Under the hub of a multicopter, two battery packs of 290 g ride on a level carrier that also holds up a camera gimbal; one carrier is needed a year. From its centre, four M3 posts hang it at (±82.3, ±47.5) mm, four more M3 posts on a 30.5 mm square carry 0.35 kg below it, and the packs, 138 mm long along X, 26 mm wide and 44 mm high, stand on edge at 35 mm either side of the X axis. The packs are changed by hand in the field, their leads leave at the ends, and full thrust multiplies every weight by three.

Packs and gimbal together press with (0.58 + 0.35) kg x 30 m/s² = 28 N between posts 165 mm apart. That bends the middle by about 770 N·mm, or 5 MPa in a plate 112 mm wide and 3 mm thick. Strength isn't the question; sag is, as the camera hangs from the middle. A 2 mm plate would sag 3.4 times as much.

I rout it from phenolic laminate, 180 x 112 mm, which leaves about 6 mm of edge outside the corner posts' holes. Each pack gets two 25 mm hook-and-loop straps, so it comes out without tools. They pass through slots of 29 x 4 mm close beside the pack, 54 mm either side of the middle.

A round bite, 18 mm deep, in each end leaves room for the fingers and for the leads to turn. Corners are rounded to 8 mm.

CAD program (OpenSCAD, mm):

```openscad
// Battery tray.

$fn = 96;

M3_CLEAR = 3.2;
ARM_ANGLES = [for (k = [0:5]) 30 + 60 * k];
ARM_BOLTS = [57, 95];
CAGE_ARMS = [0, 2, 3, 5];
TRAY = [180, 112];
TRAY_THICK = 3;
TRAY_CORNER = 8;
TRAY_BITE = [40, 18];
PACK = [138, 26, 44];
PACK_AT = 35;
STRAP_AT = 54;
STRAP_SLOT = [29, 4];
HANGER_SQUARE = 30.5;

function polar(radius, angle) = radius * [cos(angle), sin(angle)];

function square(side) = [for (p = [[1, 1], [-1, 1], [-1, -1], [1, -1]]) p * side / 2];

CAGE_POSTS = [for (k = CAGE_ARMS) polar(ARM_BOLTS[1], ARM_ANGLES[k])];

module slot(size) {
    hull()
        for (side = [-1, 1])
            translate([side * (size[0] - size[1]) / 2, 0])
                circle(d = size[1]);
}

module outline() {
    offset(r = TRAY_CORNER) offset(delta = -TRAY_CORNER)
        difference() {
            square(TRAY, center = true);
            // room for the fingers and the battery leads
            for (side = [-1, 1])
                translate([side * (TRAY[0] / 2 + TRAY_BITE[0] - TRAY_BITE[1]), 0])
                    circle(r = TRAY_BITE[0], $fn = 240);
        }
}

module tray() {
    linear_extrude(TRAY_THICK)
        difference() {
            outline();
            for (x = [-STRAP_AT, STRAP_AT], y = [-PACK_AT, PACK_AT], side = [-1, 1])
                translate([x, y + side * (PACK[1] + STRAP_SLOT[1]) / 2])
                    slot(STRAP_SLOT);
            for (p = concat(CAGE_POSTS, square(HANGER_SQUARE)))
                translate(p)
                    circle(d = M3_CLEAR);
        }
}

tray();
```
